An insulating carrier holds one 600 V, 63 A fuse on a steel wall, with its neighbours at 50.5 mm pitch; 6,000 are needed a year. Measured along the fuse from its middle, M6 wall studs standing 13.5 mm proud are at −12 and +82 mm, and the fuse, with end caps 27 mm in diameter starting 17 mm out and tags 2 mm thick, bolts to M8 posts at ±47 mm (heads 13 mm across flats, 5.3 high, nuts at 12 N m). Under its tags lie a supply lug at the +47 mm post, 22 wide and 4 thick, with an M4 screw 15 mm outboard of the post, and a load terminal, 39 wide and 0.8 thick, with M4 screws 3.6 mm outboard and 14 either side; wires pull these with 100 and 80 N, live metal keeps 9.5 mm through air from earth, and a sleeved lamp lead must be held along the block.

BMC insulates, stands the warmth of the fuse and moulds over metal, so one compression moulding with three brass M4 inserts does the whole job.

Two pedestals carry the fuse tags 38 mm off the wall. The end caps' undersides are then 25.5 mm up, and 12.2 mm from the nearest stud's tip. Each post's head sits in a hexagonal pocket 13.3 mm across flats under its terminal, so it can't turn at 12 N m or fall out. The lug lies in a channel 22.6 mm wide, which keeps it straight.

The pedestals are cored from the back to 5 mm side walls, 12 mm where the barrier joins them, because solid ones would cure slowly. The core leaves only 2 mm under the lug's insert. The outer and cored walls have 1° of draft and there are no undercuts.

A barrier 44 mm high runs along one edge between phases, and a groove 3.4 mm wide in its crest grips the lamp lead.

CAD program (CadQuery, mm):

```python
"""Fuse block. Each terminal is screwed down over a captive bolt head, so neither turns; the phase barrier's crest holds a lamp lead."""

import math

import cadquery as cq

DRAFT = 1
STUD_XS = (17, -77)
FUSE_X, FUSE_CENTRES, FUSE_UP = 5, 94, 38
BLOCK_START, BLOCK_END, BLOCK_W, BLOCK_T, BLOCK_R, BLOCK_HOLE = -64, 93, 42, 5, 2, 6.6
PEDESTALS, PEDESTAL_WALL, CORE_H, KEY_PLAY = ((BLOCK_START, -33), (33, 72)), 5, 23, 0.3
BARRIER_END, BARRIER_Y, BARRIER_T, BARRIER_H, GROOVE_W, GROOVE_H = 46, 23.75, 8.5, 44, 3.4, 5.5
FIX_X = 15
INSERT_AF = 6
INSERT_L = 9
INSERT_NECK_D = 5
INSERT_NECK_L = 2
POST_AF = 13
POST_HEAD_H = 5.3
LUG_W = 22
TONGUE_T = 4
BLADE_T = 0.8
COMB_FIX_X, COMB_FIX_Y = 14, 3.6  # the load terminal's two screws, which take the pull of its wires
COMB_FIXES = [(s * COMB_FIX_X, COMB_FIX_Y) for s in (1, -1)]


def drafted(w, h, r, z0, z1):
    """A rounded block that narrows from z0 to z1 by the mould's draft."""
    outline = cq.Sketch().rect(w, h).vertices().fillet(r)
    return cq.Workplane("XY", origin=(0, 0, z0)).placeSketch(outline).extrude(z1 - z0, taper=DRAFT)


def hexagon(af, z0, z1, taper=0):
    """A hexagonal prism, af across flats, with a corner on +x."""
    return (
        cq.Workplane("XY", origin=(0, 0, z0))
        .polygon(6, af / math.cos(math.pi / 6))
        .extrude(z1 - z0, taper=taper)
    )


def insert_form():
    """The pocket of a threaded insert, downward from its mouth."""
    return (
        cq.Workplane("XY")
        .circle(INSERT_NECK_D / 2)
        .extrude(-INSERT_L)
        .union(hexagon(INSERT_AF, 0, -(INSERT_L - INSERT_NECK_L) / 2))
        .union(hexagon(INSERT_AF, -(INSERT_L + INSERT_NECK_L) / 2, -INSERT_L))
    )


deck = FUSE_UP - BLADE_T
LUG_SEAT = (FUSE_CENTRES / 2, 0, FUSE_UP - TONGUE_T)
COMB_SEAT = (-FUSE_CENTRES / 2, 0, deck)
# the load terminal (COMB) lies across the block, so its x runs along the block's y
INSERT_SEATS = [
    (FUSE_CENTRES / 2 + FIX_X, 0, FUSE_UP - TONGUE_T),
    *[(-FUSE_CENTRES / 2 - y, x, deck) for x, y in COMB_FIXES],
]


def rib(x0, x1, width, z0, z1, y=0):
    return drafted(x1 - x0, width, min(BLOCK_R, width / 3), z0, z1).translate(((x0 + x1) / 2, y, 0))


pocket, head = insert_form(), hexagon(POST_AF + KEY_PLAY, 0, -POST_HEAD_H - KEY_PLAY, DRAFT)

part = rib(BLOCK_START, BLOCK_END, BLOCK_W, 0, BLOCK_T)
for x0, x1 in PEDESTALS:
    part = part.union(rib(x0, x1, BLOCK_W, 0, deck))
    part = part.cut(rib(x0 + PEDESTAL_WALL, x1 - PEDESTAL_WALL, BLOCK_W - 2 * PEDESTAL_WALL, 0, CORE_H))

part = (
    part.union(rib(BLOCK_START, BARRIER_END, BARRIER_T, 0, BARRIER_H, BARRIER_Y))
    .cut(rib(-BLOCK_END, BLOCK_END, GROOVE_W, BARRIER_H, BARRIER_H - GROOVE_H, BARRIER_Y))
    .cut(rib(0, BLOCK_END, LUG_W + 2 * KEY_PLAY, deck, FUSE_UP - TONGUE_T))
    .cut(head.translate(LUG_SEAT))
    .cut(head.rotate((0, 0, 0), (0, 0, 1), 90).translate(COMB_SEAT))
)
for seat in INSERT_SEATS:
    part = part.cut(pocket.translate(seat))

stud_holes = (
    cq.Workplane("XY")
    .pushPoints([(FUSE_X - x, 0) for x in STUD_XS])
    .circle(BLOCK_HOLE / 2)
    .extrude(BARRIER_H, both=True)
)

result = part.cut(stud_holes)
```
